Please design the cover over the robot's computer; we need 2 a year. It sits on a flat deck 72 wide. Measure forward from the line of its two rear M3 inserts, which are 30.5 either side of the middle with their faces 3 below the deck's top, and up from the deck.

The computer covers 38 to 131 forward and is 22.5 high; its sockets face forward and need to stay reachable. An opening in the deck from 15 to 37 forward must be covered too; a curb 50 wide and 2 high runs along its rear edge, back to 13.7 forward. The arm's leads come out at the rear over this curb, in a bundle up to 27 wide whose top is 9 above the deck. At the front, two hooks on the deck, 29 to 33 off the middle, overhang rearward from 123 to 120 forward, with 45 degree undersides 3 high. At the rear, two ribs on the deck, 33 to 36 off the middle, start 6 behind the inserts and rise rearward at 45 degrees to 5 high.

On the roof go a 40 mm fan at 65 forward (two M3 screws on opposite corners of a 32 square) and a lidar on its own seat at 113 (two M2.5 screws on opposite corners of a 28.2 square). The leads of the lidar and of a camera on that seat come down through two slots in it, 10 long and 5 wide, at 104 forward and 22.5 either side of the middle. The computer makes 8 W. Expect dust, and the customer opening it often.

The customer opens this often, so I want few screws. Two wedge ledges slide forward under the deck's hooks, and two countersunk M3 screws through feet at the rear hold the rest. The cover goes on forward and down at 45 degrees: its feet end 1 short of the deck's ribs, so it can't slide level.

At two a year it is printed in PETG, roof on the bed, with 2.4 mm walls, and with support under the rear round, the feet and the ledges and in the side slots that open forward. It stands 31 above the deck, which leaves about 6 over the computer's tallest socket, and 1.5 where that reaches under the brow. The front is open for the sockets, and a 7 mm thick brow carries the roof forward under the lidar's seat.

The fan blows through a 36 mm hole, and slanted slots in the sides let air through. Dust comes in with the air and by the open front, so the computer needs brushing clean when the cover is off. The fan's two screws go into inserts in bosses 6 deep, since the roof alone is too thin for them. The lidar's screws come from below, with clearance for the front one's head cut into the brow. Two slots in the roof continue those in the seat, for the leads. A gate 30 wide and 10 high in the rear wall lets the cover lift off over the arm's leads without unplugging them.

CAD program (CadQuery, mm):

```python
"""Cover, as it sits on the robot: forward is -x, the line of the rear inserts is at x = 25 and the deck's top at z = 41."""

import math

import cadquery as cq

M25_CLEAR = 2.9
M3_CLEAR = 3.4
M3_SINK = 6.8
INSERT_D = 4
INSERT_L = 4
TUB_Y, WALL = 36, 3
LIDAR_HOLES = 28.2
RIM_Z = 38
DECK_Z = 41
WINDOW_REAR = 9.7
GATE_Y = 15
GATE_TOP = 51
COVER_FRONT, COVER_REAR, COVER_TOP, COVER_SEAM, COVER_WALL, COVER_ROUND = -103, 14, 72, 65, 2.4, 30
LIDAR_X = -88
FAN_X = -40
FAN_HOLES = 32
HOOK_X, HOOK_Y = -98, 29
BOTH = (-1, 1)

COVER_SCREWS = [(25, 30.5 * y) for y in BOTH]
LIDAR_SCREWS = [(LIDAR_X + LIDAR_HOLES / 2 * s, LIDAR_HOLES / 2 * s) for s in BOTH]
FAN_SCREWS = [(FAN_X + FAN_HOLES / 2 * s, FAN_HOLES / 2 * s) for s in BOTH]


def level(z):
    return cq.Workplane("XY", origin=(0, 0, z))


def block(x0, x1, y0, y1, z0, z1):
    return cq.Workplane("XY").box(x1 - x0, y1 - y0, z1 - z0, centered=False).translate((x0, y0, z0))


def pad_pair(x, z, corners, y0, y1):
    """A side view, extruded between two distances to the left and to the right of the middle plane."""
    return (
        cq.Workplane("XZ", origin=(x, -y0, z))
        .polyline(corners).close()
        .extrude(y1 - y0)
        .mirror("XZ", union=True)
    )


def stadium(a, b, width):
    length = math.hypot(b[0] - a[0], b[1] - a[1]) + width
    angle = math.degrees(math.atan2(b[1] - a[1], b[0] - a[0]))
    return (
        cq.Workplane("XZ")
        .center((a[0] + b[0]) / 2, (a[1] + b[1]) / 2)
        .slot2D(length, width, angle)
    )


def cover_section(less):
    return (
        cq.Workplane("XZ")
        .moveTo(COVER_FRONT, DECK_Z)
        .lineTo(COVER_REAR - less, DECK_Z)
        .lineTo(COVER_REAR - less, COVER_TOP - COVER_ROUND)
        .tangentArcPoint((COVER_REAR - COVER_ROUND, COVER_TOP - less), relative=False)
        .lineTo(COVER_FRONT, COVER_TOP - less)
        .close()
    )


def sensor_lead_slots():
    return (
        level(COVER_SEAM)
        .pushPoints([(-79, -22.5), (-79, 22.5)])
        .rect(10, 5)
        .extrude(COVER_TOP - COVER_SEAM)
        .edges("|Z").fillet(2)
    )


inside = TUB_Y - COVER_WALL
p = cover_section(0).extrude(TUB_Y, both=True)
p = p.cut(cover_section(COVER_WALL).extrude(inside, both=True))

# Brow over the open front
brow = (
    level(COVER_SEAM)
    .polyline([(COVER_FRONT, -TUB_Y), (COVER_FRONT, TUB_Y), (-118, 24), (-118, -24)]).close()
    .extrude(COVER_TOP - COVER_SEAM)
    .edges("|Z and <X").fillet(10)
)
p = p.union(brow)

# Port slot, slanted vents and the seam along each side
p = p.cut(block(COVER_FRONT, -85, -TUB_Y, TUB_Y, 54, 59))
p = p.cut(block(-93, -90, -TUB_Y, TUB_Y, 50, 54))
for x, z in ((-81, 55), (-72, 60)):
    p = p.cut(stadium((x, z), (x + (z - 46) / 2, 46), 2.8).extrude(TUB_Y, both=True))
p = p.cut(block(COVER_FRONT, -8, -TUB_Y, -TUB_Y + 0.4, 66.6, 67.2))
p = p.cut(block(COVER_FRONT, -8, TUB_Y - 0.4, TUB_Y, 66.6, 67.2))

# Ledges under the deck's hooks, and two feet screwed from above
p = p.union(pad_pair(HOOK_X + 0.1, DECK_Z, [(0, 0), (10, 0), (10, 3), (3, 3)], HOOK_Y, inside))
p = p.union(pad_pair(COVER_REAR - 2, DECK_Z, [(0, 0), (18, 0), (18, WALL), (9, WALL), (0, 10)], 25.5, TUB_Y))
# Clearance hole and countersink for ISO 10642 M3
p = p.copyWorkplane(level(DECK_Z + WALL)).pushPoints(COVER_SCREWS).cskHole(M3_CLEAR, M3_SINK, 90)

# Gate for the arm's leads
gate = (
    cq.Workplane("YZ", origin=(WINDOW_REAR - 2, 0, (RIM_Z - 4 + GATE_TOP) / 2))
    .rect(2 * GATE_Y, GATE_TOP - RIM_Z + 4)
    .extrude(COVER_REAR - WINDOW_REAR + 2)
    .edges("|X").fillet(4)
)
p = p.cut(gate)

# Under the fan and the lidar
boss_h = INSERT_L + 2
p = p.union(level(COVER_TOP - boss_h).pushPoints(FAN_SCREWS).circle(4).extrude(boss_h))
p = p.copyWorkplane(level(COVER_TOP)).pushPoints(FAN_SCREWS).hole(INSERT_D)
p = p.copyWorkplane(level(COVER_TOP)).pushPoints([(FAN_X, 0)]).hole(36)
p = p.copyWorkplane(level(COVER_TOP)).pushPoints(LIDAR_SCREWS).hole(M25_CLEAR)
p = p.cut(level(COVER_TOP - COVER_WALL - 6).pushPoints(LIDAR_SCREWS).circle(5.2 / 2).extrude(6))
p = p.cut(sensor_lead_slots())

result = p
```
